- A blue shield on the outside of a toy robot's white right thigh. It also hides the end of the hip shaft and its small steel clip, which must stay out of a child's reach.
- Datum: the hip axis, seen from the robot's side.
- The thigh's face is gently crowned. It has a recess 8 mm wide, from 4 mm above the axis to 11.5 mm below. Shaft and clip stay inside it.
- Two 3 mm locating holes: 8.2 mm behind and 2 mm below the axis, and 3 mm ahead and 24 mm below.
- The shin's round cheek, 10 mm in radius, turns about the knee, 50 mm below and 1.7 mm ahead. Keep off it.
- It is fitted last, from outside, and need not come off again.
- Load: a pull of 67 N.
- Make 200,000 a year.

Since the shield need not come off, glue can hold it, and no screw shows. It is moulded in blue ABS, parted along its seat.

It follows the thigh's face, about 2.6 mm thick with a 0.08 mm glue gap. The outline is about 32 mm wide and 45 mm high. It covers the recess on all sides and ends about 38 mm below the hip, just above the shin's cheek.

Some 800 mm² rests on the thigh outside the recess, so a 67 N pull loads the glue with less than 0.1 MPa. The edge slopes by 10°, which lets the tool release. Fingers can still grip it, since they slip off only where friction is below tan 10° = 0.18, and skin on ABS has more. So the glue must take the whole pull.

Two pegs, 2.84 mm thick and bevelled at the tip, enter the locating holes. Two are needed, because the face is too flat to keep a single-pegged shield from turning while the glue sets.

Three grooves and a dimple, 0.6 mm deep, are for looks. The price of glue is that the clip cannot be reached again without breaking the shield off.

The part in CadQuery (millimetres):

```python
"""Right thigh trim, built as the left one and then mirrored.

The origin is the middle of the foot's sole, and z points up. The hip axis runs along x at y = 0, z = 139.
The robot faces -y, and the finished shield's outer face looks toward -x.
"""

import math
import cadquery as cq

DRAFT = 1.5
GLUE_GAP = 0.08
PEG_D, PEG_GRIP = 3, 3.5  # pegs of the trims
THIGH_CUT = ((-0.96, 0.68), (-0.68, 1), (0.74, 1), (0.96, 0.68))
LEG_LEAN = -0.043
THIGH_PEGS = ((8.2, 137), (-3, 115))
THIGH = ((92, -24.8, 9, 15.2), (100, -24.8, 10.8, 15.4), (110, -23.9, 11.6, 15.2), (114.5, -23.1, 12, 14.9), (121.5, -21.1, 13.2, 14.2), (128.5, -18.9, 16, 13.5),
         (135, -16.5, 18.8, 12.4), (141, -14, 19.8, 11.1), (146, -11, 18, 9.6), (149, -7.5, 11, 8), (150.4, -3, 4, 6.2))
THIGH_TRIM = ((1.5, 146, 3), (10, 144.4, 3), (13.2, 138, 4), (7.6, 122, 20), (5.4, 107, 6), (-1, 101.6, 6), (-9, 100.8, 6), (-15.6, 104.6, 6), (-18.4, 113, 8), (-15.8, 123, 12), (-7.6, 137.5, 12))
TRIM_T, TRIM_GROOVES, TRIM_DIMPLE = 2.7, ((-7.5, 108), (-7, 113), (-6, 118)), (6, 139.5)
X, Z = cq.Vector(1, 0, 0), cq.Vector(0, 0, 1)
FAR = 60  # past every shell


def at(a, z, h=0):
    """A place (a, z) on the leaning seam of the leg, at height h along the pull of the mould, which is x."""
    return cq.Vector(LEG_LEAN * z + h, a, z)


def slope(degrees):
    return math.tan(math.radians(degrees))


def polar(centre, radius, degrees):
    return centre[0] + radius * math.cos(math.radians(degrees)), centre[1] + radius * math.sin(math.radians(degrees))


def corners(points):
    """Each corner with the directions toward its two neighbours."""
    spots = [cq.Vector(p[0], p[1], 0) for p in points]
    return [(p, (spots[k - 1] - p).normalized(), (spots[(k + 1) % len(spots)] - p).normalized()) for k, p in enumerate(spots)]


def inset(points, depth):
    """The outline with every side moved inward by depth."""
    turn = math.copysign(1, sum(p[0] * q[1] - q[0] * p[1] for p, q in zip(points, (*points[1:], points[0]))))
    moved = []
    for given, (p, back, on) in zip(points, corners(points)):
        m, n = back.cross(Z) * turn, Z.cross(on) * turn
        p = p + (m + n) * (depth / (1 + m.dot(n)))
        moved.append((p.x, p.y, *given[2:]))
    return tuple(moved)


def outline(points, h):
    """A closed wire at height h; a corner's third number rounds it."""
    edges, ends = [], []
    for given, (p, back, on) in zip(points, corners(points)):
        radius, angle = sum(given[2:]), back.getAngle(on) / 2
        arc = [p + back * (radius / math.tan(angle)), p + (back + on).normalized() * (radius / math.sin(angle) - radius), p + on * (radius / math.tan(angle))] if radius else [p]
        ends.append([at(q.x, q.y, h) for q in arc])
    for arc, following in zip(ends, (*ends[1:], ends[0])):
        if len(arc) > 1:
            edges.append(cq.Edge.makeThreePointArc(*arc))
        edges.append(cq.Edge.makeLine(arc[-1], following[0]))
    return cq.Wire.assembleEdges(edges)


def prism(points, low, high, draft, true_at):
    """The outline drawn along the pull. It narrows as it rises (widens, if draft is negative), and has its size at true_at."""
    wires = [outline(inset(points, (h - true_at) * slope(draft)), h) for h in (low, high)]
    return cq.Workplane(obj=cq.Solid.makeLoft(wires, True))


def turned(centre, profile):
    """A round feature about the pull, from its (radius, height) profile."""
    points = [(profile[0][1], 0), *((h, r) for r, h in profile), (profile[-1][1], 0)]
    return cq.Workplane("XY", origin=at(*centre).toTuple()).polyline(points).close().revolve(360, (0, 0, 0), (1, 0, 0))


def post(centre, d, start, end, draft):
    """A round post or hole, d across at start, that widens toward end."""
    return turned(centre, ((d / 2, start), (d / 2 + abs(end - start) * slope(draft), end)))


def flowing(rows):
    """Many rows on curves that pass through the given ones and never overshoot them."""
    steps = [math.dist(a, b) for a, b in zip(rows, rows[1:])]
    rates = [[(v - u) / step for u, v in zip(a, b)] for a, b, step in zip(rows, rows[1:], steps)]
    ways = [rates[0], *([2 * p * q / (p + q) if p * q > 0 else 0 for p, q in zip(a, b)] for a, b in zip(rates, rates[1:])), rates[-1]]
    fine = [rows[0]]
    for k, step in enumerate(steps):
        count = math.ceil(step / 0.15)
        for t in ((i + 1) / count for i in range(count)):
            fine.append([(1 + 2 * t) * (1 - t) ** 2 * a + t * (1 - t) ** 2 * step * p + t * t * (3 - 2 * t) * b + t * t * (t - 1) * step * q for a, b, p, q in zip(rows[k], rows[k + 1], ways[k], ways[k + 1])])
    return fine


def grown(fine, by):
    """The rows of the surface that lies outside by so much."""
    if not by:
        return fine
    first, last = fine[0][0], fine[-1][0]
    rows = []
    for row in fine:
        s = first - by * 0.9 + (row[0] - first) * (1 + 2 * by * 0.9 / (last - first))
        near = [(r, math.sqrt(by ** 2 - (r[0] - s) ** 2)) for r in fine if abs(r[0] - s) < by] or [(row, by)]
        rows.append([s, min(r[1] - d for r, d in near), max(r[2] + d for r, d in near), max(r[3] + d for r, d in near)])
    return rows


def section(cut):
    """Control points of a half section, softly creased at the corners of cut."""
    points = [(-1, 0)]
    for p, back, on in corners(((-1, 0), *cut, (1, 0)))[1:-1]:
        points += [(q.x, q.y) for q in (p + back * 0.085, p, p + on * 0.085)]
    return [*points, (1, 0)]


def stations(fine):
    """Rows at even steps: a loft through uneven sections bulges."""
    run = [0]
    for a, b in zip(fine, fine[1:]):
        run.append(run[-1] + math.dist(a, b))
    count = min(max(round(run[-1] / 3), 5), 30)
    return [fine[min(range(len(run)), key=lambda i: abs(run[i] - run[-1] * k / count))] for k in range(count + 1)]


def curve(points):
    """The even cubic B-spline with these control points, drawn through its knots."""
    last = len(points) - 3
    knots = [0] * 3 + list(range(last + 1)) + [last] * 3
    through = []
    for k in range(last + 1):
        near = points[k:k + 3]
        for span in (3, 2):
            near = [p + (q - p) * ((k - knots[j]) / (knots[j + span] - knots[j])) for j, (p, q) in enumerate(zip(near, near[1:]), k + 4 - span)]
        through.append(near[0])
    tangents = [(points[1] - points[0]) * 3, (points[-1] - points[-2]) * 3]
    return cq.Edge.makeSpline(through, tangents=tangents, parameters=[float(k) for k in range(last + 1)], scale=False)


def limb(rows, cut, grow=0, past=1.5):
    """Outer half of a limb, smooth through rows (z, from, to, height). It reaches past the seam, and both ends lean in for draft."""
    rows, wires = stations(grown(flowing(rows), grow)), []
    for s, a0, a1, high in rows:
        share, points = (s - rows[0][0]) / (rows[-1][0] - rows[0][0]), []
        for across, up in section(cut):
            a, h = (a0 + a1 + across * (a1 - a0)) / 2, up * high if up else grow / 4 - past
            points.append(at(a, s + (1 - 2 * share) * slope(DRAFT) * h, h))
        wires.append(cq.Wire.assembleEdges([curve(points), cq.Edge.makeLine(points[-1], points[0])]))
    return cq.Workplane(obj=cq.Solid.makeLoft(wires))


def height(shape, place):
    """How far the shape reaches from the seam at that place."""
    start = at(*place)
    inside = cq.Edge.makeLine(start, start + X * FAR).intersect(shape.val())
    return max(v.X for v in inside.Vertices()) - start.x


def trim_pegs(places, surface, grip=PEG_GRIP):
    """Locating pegs with a lead-in, which reach so far under the surface."""
    r, tips = PEG_D / 2 - GLUE_GAP, [height(surface, place) - grip for place in places]
    return [turned(place, ((r - 0.3, tip), (r, tip + 0.4), (r, FAR))) for place, tip in zip(places, tips)]


def make_left_thigh_trim():
    """Two pegs locate it on the thigh, and glue holds it."""
    marks = [prism((polar(place, 5, 215), polar(place, 5, 200), polar(place, 5, 35), polar(place, 5, 20)), 12, 22, -8, 17) for place in TRIM_GROOVES] + [post(TRIM_DIMPLE, 2.4, 10, 20, 5)]
    trim = limb(THIGH, THIGH_CUT, TRIM_T).intersect(prism(THIGH_TRIM, 5, 22, 10, 14.5))
    floor = limb(THIGH, THIGH_CUT, TRIM_T - 0.6)
    for mark in marks:
        trim = trim.cut(mark.cut(floor))
    room = limb(THIGH, THIGH_CUT, GLUE_GAP)
    for peg in trim_pegs(THIGH_PEGS, limb(THIGH, THIGH_CUT)):
        room = room.cut(peg)
    return trim.cut(room)


result = make_left_thigh_trim().mirror("YZ")
```
